Design the cross wall that takes the thrust of a track tensioner at the rear of a robot's track pod. The datum is the tensioner's axis, which runs fore and aft midway between the pod's two side walls.

- The side walls are 50.2 mm apart, of 1.9 mm steel. The cross wall is welded to both.
- One side wall has a locating slot, 4.2 mm high and 2.1 mm long, at the height of the axis. Nothing may stand out beyond that wall's far face.
- An M5 screw turns in the cross wall. A nut 8 mm across flats bears on its front face and a lock nut on its rear face.
- The thrust is 150 N to the rear when the robot reverses at full pull.
- A road wheel of 19 mm diameter turns ahead of it, its axis 18 mm below the datum and 11.6 mm ahead of the wall's front face.
- 1,000 a year, two per robot; painted after welding.

The thrust lands in the middle of a 50.2 mm span. Taken as a simple beam, the wall bends by 150 × 50.2 / 4 = 1,880 N mm. A plate 27 mm high and 1.9 mm thick has 13.1 mm³ of section modulus beside the screw hole, which gives 144 MPa. That is about the lowest yield strength of mild deep-drawing sheet, so the wall is S355.

It is a flat laser-cut piece. Its lower edge lies 13.5 mm below the axis and stays about 3 mm clear of the road wheel. The 5.3 mm hole lets the M5 screw turn.

A tab 4 mm high sets the wall's height and place for welding. It is 1.9 mm long, so it ends flush in the slot and can be plug-welded there.

The part in OpenSCAD (millimetres):

```openscad
// Tail wall.

$fn = 96;

T = 1.9;  // 14 gauge, for 2 mm
POD_W = 54;
POD_ROOM = POD_W - 2 * T;
BULKHEAD_H = 27;
BULKHEAD_TAB = [1.2, 4];
CLEAR_5 = 5.3;
tab = T;
hole = CLEAR_5;

linear_extrude(height = T)
    difference() {
        union() {
            square([POD_ROOM, BULKHEAD_H], center = true);
            translate([POD_ROOM / 2, 0])
                square([2 * tab, BULKHEAD_TAB[1]], center = true);
        }
        circle(d = hole);
    }
```
